A robot vacuum's dust bin has a paper filter that the owner takes out to tap clean. Design the frame that carries it.

Datum: the squeezed gasket on the bin's rear wall, on which the frame's back lies. The gasket is 106.4 × 29.6 mm with a border 3.8 mm wide. The pleated element is 103 × 26.2 × 9 mm, and its rim must press on the gasket too. A mesh, 102.2 × 25.4 × 0.3 mm, lies on the dirty side of the element.

At each end of the bin a rail covers everything more than 48.4 mm from the middle. Its face stands 10.5 mm from the gasket at the bottom and leans away by 2.6° going up. The frame slides down behind the rails onto a shelf; the rails end 16 mm above that shelf, and the lid's ribs 30.3 mm above it. A rib beside each end of the frame, 6 to 8 mm from the gasket, keeps it centred; at the shelf these two stand 106.8 mm apart.

Air enters through the mesh at about 7 L/s. With a clogged filter, 3 kPa presses the element toward the gasket. One per robot, 100,000 a year.

The frame has to seal each time without a clip, so I let its shape do the clamping. It is 10.5 mm thick at the bottom and 11.9 mm at the top, a slope of 2.6° that matches the rails. Pushing it down wedges its back onto the gasket. The rails reach 16 mm up, just past the gasket's middle at 15 mm, so an even push from the gasket doesn't tip the frame's top away.

Injection-moulded ABS is stiff enough: a clogged filter sees about 103 × 26 mm × 3 kPa = 8 N, and the element's rim and the frame's walls, glued together, pass it straight into the gasket.

Outside it is 106.8 × 30 mm, which leaves 0.3 mm under the lid's ribs. Its 1° draft brings it down to 106.6 mm where the end ribs stand, 0.1 mm clear of each. The walls are 1.6 mm thick. The pocket is open at the back and 9.3 mm deep, so the mesh lies against the front and the element ends flush with the frame's back, where both meet the gasket. The pocket's shape alone doesn't hold the element: with 0.1 to 0.3 mm of play on each side, it could drop out of the open back when the owner taps the frame. So its rim is glued to the pocket's walls all round, which also keeps the mesh in. The glue is a solvent-free polyurethane, which fills that gap and doesn't attack ABS. It is kept clear of the back, and the frame lies back down on a flat plate while it sets, so that the rim stays flush for the gasket. A worn element is replaced together with its frame.

The front has four windows of 46.4 × 10.5 mm between bars 2 mm wide. They give 1,950 mm², so the air passes at 3.6 m/s. The windows end 47.4 mm from the middle, just short of the rails, and leave them a solid edge to bear on.

The model, in build123d:

```python
"""Filter frame. Its back lies on the filter gasket at z = 0, and y points up; the rails wedge it there"""

from math import radians, tan
from build123d import *

DRAFT = 1
RIB_DRAFT = 0.6
ROOT_R = 0.5
BIN_DRAFT = 2
FILTER_X = 53.4
FILTER_Z = (32, 62)
FILTER_T = 10.5
SIDES = (1, -1)
SIDEWAYS = Plane.YZ.location
CUT, KEEP = Mode.SUBTRACT, Mode.INTERSECT


def outline(*corners):
    """A sketch through corners (x, y), or (x, y, radius) where they are rounded."""
    face = Face(Wire.make_polygon([c[:2] for c in corners]))
    for x, y, r in (c for c in corners if len(c) > 2 and c[2]):
        face = face.fillet_2d(r, [face.vertices().sort_by_distance((x, y, 0))[0]])
    return face


def oblong(x0, x1, y0, y1, r=0):
    return outline((x0, y0, r), (x1, y0, r), (x1, y1, r), (x0, y1, r))


def prism(sketch, z0, z1, taper=0):
    """A sketch extruded from z0, where it has its size, to z1; its sides lean in by the taper."""
    solid = Solid.extrude(sketch.moved(Location((0, 0, z0))), (0, 0, z1 - z0))
    if not taper:
        return solid
    sides = [f for f in solid.faces() if abs(f.normal_at().Z) < 0.01]
    return solid.draft(sides, Plane((0, 0, z0), z_dir=(0, 0, z1 - z0)), taper)


def block(x0, x1, y0, y1, z0, z1, r=0, taper=0):
    return prism(oblong(*sorted((x0, x1)), *sorted((y0, y1)), r), z0, z1, taper)


def inside_corners(part, where=lambda point: True, longer=2, of_room=False):
    """The edges at which two faces over 1 wide meet in a sharp inside corner of a piece, or of the room that is cut from it. where picks them by their middles."""
    sides, found = {}, []
    for face in part.faces():
        if 2 * face.area > sum(edge.length for edge in face.edges()):
            for edge in face.edges():
                sides.setdefault(edge, []).append(face)
    for edge, faces in sides.items():
        if len(faces) == 2 and edge.length > longer and where(edge @ 0.5):
            near, far = (face.normal_at(edge @ 0.5) for face in faces)
            if near.cross(edge % 0.5).dot(-far if of_room else far) > 0.6:
                found.append(edge)
    return found


FILTER_HALF = (FILTER_Z[1] - FILTER_Z[0]) / 2

wedge_up = 2 * FILTER_HALF * tan(radians(BIN_DRAFT + RIB_DRAFT))
with BuildPart() as frame:
    add(block(-FILTER_X, FILTER_X, -FILTER_HALF, FILTER_HALF, 0, FILTER_T + 2, 1.5, DRAFT))
    add(SIDEWAYS * prism(outline((-FILTER_HALF, -1), (FILTER_HALF, -1), (FILTER_HALF, FILTER_T + wedge_up), (-FILTER_HALF, FILTER_T)), -60, 60), mode=KEEP)
    add(block(-FILTER_X + 1.6, FILTER_X - 1.6, -FILTER_HALF + 1.6, FILTER_HALF - 1.6, 0, FILTER_T - 1.2, taper=DRAFT), mode=CUT)  # pocket; the element's rim is glued to its walls
    fillet(inside_corners(frame.part), ROOT_R)
    add([block(s * 1, s * (FILTER_X - 6), t * 1, t * (FILTER_HALF - 3.5), 0, 20, 1) for s in SIDES for t in SIDES], mode=CUT)

result = frame.part
```
